This plate is the top of a felling head's column and the only link to the rotator above it. Take the rotator's axis as datum, x crosswise and y forward. The rotator has six M16 threads on a 173 mm circle and a 40 mm centring spigot. Two 40 mm arm pins pass at x ±235, y 100. The column welded below is 216 mm wide and reaches from y −235 to −40; posts stand at x 216 to 310, y −14 to 56, and a 300 mm wide stem rest joins the front edge at y 166. A hood 480 mm wide ends under the rear edge at y −358.

Hose elbows need 44 mm ways at (±30, −201) and (−141, −170), and a cable grommet 24 mm at (140, −165). The worst load is 18 kN, twice the weight of head and bunch. It works outdoors; 40 are needed a year.

The rotator pulls 40 mm ahead of the column's sides, so the plate works as a short cantilever. At 20 mm thick, and counting only the column's 216 mm width less two bolt holes, the stress is 18 kN × 40 mm / (182 × 20²/6) = 59 MPa. That leaves room in S355 for swinging loads.

The outline follows what stands below: 480 mm wide over the hood, 620 mm over the posts, and a tongue at the front for the stem rest. All of it is laser-cut from one plate, so an irregular outline needs no tooling.

The six rotator holes are 17 mm, clearance for M16, because the spigot does the centring. Its hole and the two for the arm pins are 40 mm, reamed after welding, since welding would pull finished holes out of place. Each has a 1 mm lead-in on top, where spigot and pins enter.

CAD program (CadQuery, mm):

```python
"""Top plate."""

from math import radians, tan
import cadquery as cq

LEAD = 1  # lead-in of bores and shaft ends
MAIN_PIN = 40
TILT_Y = -200
TILT_Z = 811
TOP_Z = TILT_Z + 1235
ROTATOR_PCD, ROTATOR_HOLE = 173, 17  # the standard rotator face, six M16
FRONT_FOOT, FRONT_LEAN = 38, 19
BACK_Y = -235
TOP_T, DECK_HALF, TOP_FRONT = 20, 310, 148
FLOOR_Z, FLOOR_T, FLOOR_BACK = TOP_Z - 270, 12, -84
RIM_HALF = 182
RIM_Y = -242
POST_Y = -14
REST_HALF = 150
HOOD_T = 4
HOOD_HALF = 236
HOOD_Y = -408
HOOD_FACET = 50
ARM_X = 235
ARM_Y = 100
INLETS = (-30, 30)
FEED_REACH = 34
LOOP_Y = -170
CABLE_X = 140
CABLE_HOLE = 24
BOX_AT = (-165, TOP_Z - 95)


def front_edge(z):
    """How far the column's front lies ahead of the tilt pin at a height."""
    return FRONT_FOOT + (z - TILT_Z) * tan(radians(FRONT_LEAN))


FLOOR_FRONT = TILT_Y + front_edge(FLOOR_Z - FLOOR_T)
FEED_Y = BACK_Y + FEED_REACH
LOOP_X = -RIM_HALF + FEED_Y - RIM_Y

side = HOOD_HALF + HOOD_T
# rounded corners of the right half, from the bottom up: x, y, radius
corners = [
    (side, HOOD_Y + HOOD_FACET, 10),
    (side, FLOOR_BACK, 30),
    (DECK_HALF, POST_Y - 10, 20),
    (DECK_HALF, TOP_FRONT, 5),
    (REST_HALF + 20, TOP_FRONT, 15),
]
half = [(x, y) for x, y, r in corners] + [(REST_HALF, FLOOR_FRONT)]
outline = half + [(-x, y) for x, y in reversed(half)]

plate = cq.Workplane("XY").polyline(outline).close().extrude(TOP_T)
for x, y, r in corners:
    for corner_x in (x, -x):
        plate = (
            plate.edges("|Z")
            .edges(cq.selectors.NearestToPointSelector((corner_x, y, TOP_T / 2)))
            .fillet(r)
        )

result = (
    plate.faces(">Z")
    .workplane(origin=(0, 0, TOP_T))
    .polarArray(ROTATOR_PCD / 2, 30, 360, 6)
    .hole(ROTATOR_HOLE)
    # hose ways
    .pushPoints([(x, FEED_Y) for x in INLETS] + [(LOOP_X, LOOP_Y)])
    .hole(44)
    # cable way
    .pushPoints([(CABLE_X, BOX_AT[0])])
    .hole(CABLE_HOLE)
    # bores with a lead-in at the top face; the middle one centres the rotator
    .pushPoints([(-ARM_X, ARM_Y), (0, 0), (ARM_X, ARM_Y)])
    .cskHole(MAIN_PIN, MAIN_PIN + 2 * LEAD, 90)
)
```
